- Body of a two-pole DC motor, and the magnetic return between its magnets.
- Two ferrite arcs, 27.95 mm in outer radius and 50 mm long, are glued inside with a 0.05 mm glue line.
- Each side of the tube carries 0.41 mWb; the mean over its length should stay under 1.5 T.
- Clamped between two castings whose shoulders are 85 mm apart. Each enters by a spigot 58.34 mm across and 2.5 mm long.
- A 1.5 mm pin, chamfered to 1.2 mm at its tip, stands 2.5 mm into each end, both at the same angle: on a radius of 29.2 mm in front, 28.9 mm behind. The tube must not fit backwards.
- The castings' rims are 63 mm across; the tube may stand at most 1 mm proud of them.
- Visible, indoors.
- 50,000 a year.

The flux sets the wall. The magnets ask for a 56 mm bore, and 63 mm outside gives 3.5 mm of steel, flush with the castings: 0.41 mWb / (3.5 × 85 mm²) = 1.4 T on average. It will be higher beside the magnets, and that should be measured.

Mild steel carries flux well and is sold as drawn tube. Sawing and turning it needs no press tool, and the ends come out square.

Each end is bored to 58.4 mm, 3.5 mm deep, so the spigot locates with 0.06 mm of play and never bottoms. A notch 1.7 mm across and 3 mm deep takes each pin. The rear notch reaches a radius of 29.75 mm. With the front pin at 29.2 mm, its chamfered tip reaches 29.8 and overlaps the end of a reversed tube by only 0.05 mm, of which the spigot's play can take 0.03, so clamping could draw the tube on. The front notch is therefore at a radius of 29.5 mm, and the front casting's designer is asked to move the pin out by 0.3 mm to match, which leaves 1.25 mm of metal outside its hole. That must be settled before the tube is made: a pin left at 29.2 mm still enters the new notch, with 0.04 mm to spare on each side, so assembly wouldn't show it, and a reversed tube could still be drawn on. With the pin at 29.5 mm, the tip overlaps by 0.35 mm, or 0.32 with the play taken up, which has to be tried at the limits of tolerance. Behind the front notch 1.15 mm of the tube's wall is left. Only the outside is painted, since the magnets are glued to bare steel.

CAD program (CadQuery, mm):

```python
"""Motor tube."""

import cadquery as cq

TUBE_D, TUBE_LENGTH = 63, 85
TUBE_WALL = 3.5  # it carries the flux from pole to pole
TUBE_BORE = TUBE_D - 2 * TUBE_WALL
REGISTER_D, REGISTER_DEPTH = 58.4, 3.5
PIN_D = 1.5
PIN_ANGLE = 60
FRONT_PIN_R, REAR_PIN_R = 29.5, 28.9  # once the front casting's pin is moved out from 29.2 to match, its tip overlaps the rear notch's end by 0.35, and the tube fits one way only
NOTCH_D, NOTCH_DEPTH = PIN_D + 0.2, 3


def turned(points):
    """A solid of revolution about z, from its half section (radius, z)."""
    return cq.Workplane("XZ").polyline(points).close().revolve(360, (0, 0, 0), (0, 1, 0))


big, bore, seat, far = TUBE_D / 2, TUBE_BORE / 2, REGISTER_D / 2, TUBE_LENGTH
end = [(bore, REGISTER_DEPTH), (seat, REGISTER_DEPTH), (seat, 0.3), (seat + 0.3, 0), (big - 0.2, 0), (big, 0.2)]
tube = turned(end + [(r, far - z) for r, z in reversed(end)])
# a notch inside each end takes a clocking pin
for radius, z in ((FRONT_PIN_R, 0), (REAR_PIN_R, far - NOTCH_DEPTH)):
    notch = (
        cq.Workplane("XY")
        .workplane(offset=z)
        .polarArray(radius, PIN_ANGLE, 360, 1)
        .circle(NOTCH_D / 2)
        .extrude(NOTCH_DEPTH)
    )
    tube = tube.cut(notch)

result = tube
```
